- Stops two clamped pipe hubs from turning against each other. Two keys share each joint, on opposite sides.
- Datum: the face where the hubs meet, on the pipe's axis; plus is toward the casting.
- Both hubs are 90 mm across. Each has a notch 6 mm wide, cut in to a radius of 41 mm: through the spindle's hub from -7.5 to 0, and through the casting's from 0 to 6.5. The casting's notch has 1.5 mm corner radii.
- A split collar, 142 mm outside, surrounds the hubs, with an 8 mm gap at each notch.
- An M8 screw crosses each gap at right angles, 53.5 mm from the axis, at 3.
- Free length along the pipe: -13 to 13, but only -7 to 13 beyond a radius of 60 mm. There a fixed stop pin, 8 mm thick and 64 mm from the axis, passes under one of the keys as the joint turns; its end is at -7.
- Peak torque is 170 N m a joint.
- Wet, and must not fall out in service.
- 240 a year.

Holding the key matters as much as carrying the torque. A small key lying only in the notches could drop out through the collar's gap. So I make it 25 mm high, from the notch's floor out to a radius of 66 mm, and pass the collar's screw through a 9 mm hole in its middle. No extra fastener is needed.

Bright flat bar in 304 is already close to 6 mm thick; at 5.97 it slides into the notches, with 1 mm free on each side in the gap. The edges are rounded to 1.5 mm to suit the casting's corners. The piece is sawn 18 mm long, from -6 to 12, and spans the joint. That leaves 1 mm to the stop pin, and still 0.5 mm if the key shifts on its screw.

Each key takes half of 170 N m at a radius of about 44 mm, or 1.9 kN. On the flat part of its flank in the spindle, 2.5 x 6 mm, that is 130 MPa, which 304 bears. It also won't rust fast in the notch.

The part in CadQuery (millimetres):

```python
"""Hub key. The origin is the middle of the screw hole, 53.5 mm from the pipe's axis and at 3 from the hubs' face; Z runs along the pipe, Y radially."""

import cadquery as cq

CLEAR = {3: 3.4, 4: 4.5, 5: 5.5, 6: 6.6, 8: 9, 10: 11, 12: 13.5, 16: 18}  # screw holes
HUB_KEY, HUB_KEY_R = (6, 25, 18), 1.5

key = (
    cq.Workplane("XY")
    .box(HUB_KEY[0] - 0.03, HUB_KEY[1], HUB_KEY[2])  # bright flat, h9
    .edges("|Z")
    .fillet(HUB_KEY_R)
)
key = key.cut(cq.Workplane("YZ").circle(CLEAR[8] / 2).extrude(HUB_KEY[0], both=True))

result = key
```
